Pressing one button on top of a toy claw has to open both jaws; let go, and it comes back up. Stroke: 3.2 mm.

Datum: the claw's middle plane, the wrist's front face and the wrist's axis.
- Jaw levers: one on each side, with round toes 2.6 mm off the middle. Their backs are 7.3 mm ahead of the wrist and they reach from 0.4 to 4.6 mm up. Each must be pushed 2.8 mm forward.
- Housing: a 5.2 mm guide hole 6 mm ahead, in a collar from 10.2 to 12.4 mm up. The top surface is at 13.2. Two upright channels, 5.1 mm off the middle, guide the part's rear against turning, up to 3.2 mm ahead of the wrist.
- Return spring: 2.7 mm across, on a peg 8.3 mm ahead. The peg's top, 5.6 mm up, ends the stroke.

The jaws resist with about 3 N together at first and 6 N at the end. Small fingers, so keep it easy. 100,000 a year.

A straight press has to become a forward push on two levers, and a wedge does that in one piece. Its face advances 0.88 mm for each millimetre of stroke, so 3.2 mm gives the 2.8 mm asked for. At rest it already reaches 1.8 mm below the toes' tops, so it can't miss them.

With friction 0.3 the face multiplies the jaws' force by about 1.6. The jaws also press the button back against its guides, where friction adds another 0.3 times their force. With the return spring's 0.8 N at the start and 1.7 N at the end that makes roughly 6.5 N and 13 N, firm for a small child and worth a test.

The round stem is 5 mm thick and rises to 16.6 mm, so 0.2 mm still stands out when it is pressed. The wedge's top is wider than the stem and stops against the collar. Two wings at the rear run in the channels and keep the wedge square.

The inside is hollow for the spring, and its roof at 8.8 mm meets the peg after 3.2 mm. Moulded in ABS, parted at the stem's foot.

The model, in CadQuery:

```python
"""Claw button. The wrist's front face is y = 0, with -y ahead, and its axis is z = 0, with z up. The claw's middle plane is x = -2.1."""

import cadquery as cq

BOSS_DRAFT = 0.6  # degrees
CLAW_MID = -2.1
JAW_Y = -9.5
CLAW_BUTTON_Y = -6
CLAW_BUTTON_D = 5
CLAW_BUTTON_STOP = 10.2
CLAW_BUTTON_TOP = 16.6
TOE_AT, TOE_R, TOE_Z, WEDGE_SLOPE = (4.6, 1.2), 1, (0.4, 4.6), 0.88  # the jaws' levers, from their pivots
WEDGE_X, WEDGE_Y, WEDGE_Z, WING = 3.6, (-10.4, -1.8), (2.8, 8.2), (5, -3.1)  # the button's wedge, and the wings that run in the housing's channels


def block(half_width, front, back, start, end):
    """A drafted block about the claw's middle plane, which narrows from start to end."""
    return (
        cq.Workplane("XY", origin=(CLAW_MID, (front + back) / 2, start))
        .rect(2 * half_width, back - front)
        .extrude(end - start, taper=BOSS_DRAFT)
    )


def wedge_y(z):
    """The sloping face of the claw button that drives the jaws' levers forward."""
    return JAW_Y + TOE_AT[1] + TOE_R + 0.02 - WEDGE_SLOPE * (z - TOE_Z[1])


top, (front, back), (low, high), (wing, wing_front) = CLAW_BUTTON_STOP, WEDGE_Y, WEDGE_Z, WING

slope = (
    cq.Workplane("YZ", origin=(CLAW_MID, 0, 0))
    .polyline([(wedge_y(low - 1), low - 1), (wedge_y(high + 1), high + 1), (wedge_y(high + 1), low - 1)])
    .close()
    .extrude(6, both=True)
)
stem = (
    cq.Workplane("XZ", origin=(CLAW_MID, CLAW_BUTTON_Y, 0))
    .polyline([
        (0, top),
        (CLAW_BUTTON_D / 2, top),
        (CLAW_BUTTON_D / 2 - 0.06, CLAW_BUTTON_TOP - 0.5),
        (CLAW_BUTTON_D / 2 - 0.5, CLAW_BUTTON_TOP),
        (0, CLAW_BUTTON_TOP),
    ])
    .close()
    .revolve(360, (0, 0, 0), (0, 1, 0))
)
bore = (
    cq.Workplane("XZ", origin=(CLAW_MID, CLAW_BUTTON_Y, 0))
    .polyline([(0, 8), (2.2 / 2, 8), (2 / 2, CLAW_BUTTON_TOP - 1.4), (0, CLAW_BUTTON_TOP - 1.4)])
    .close()
    .revolve(360, (0, 0, 0), (0, 1, 0))
)

result = (
    block(WEDGE_X, front, back, top, low)
    .union(block(wing, wing_front, back, top, low))
    .cut(slope)
    .union(stem)
    .cut(block(1.8, -11, -3.2, 2, top - 1.4))
    .cut(bore)
)
```
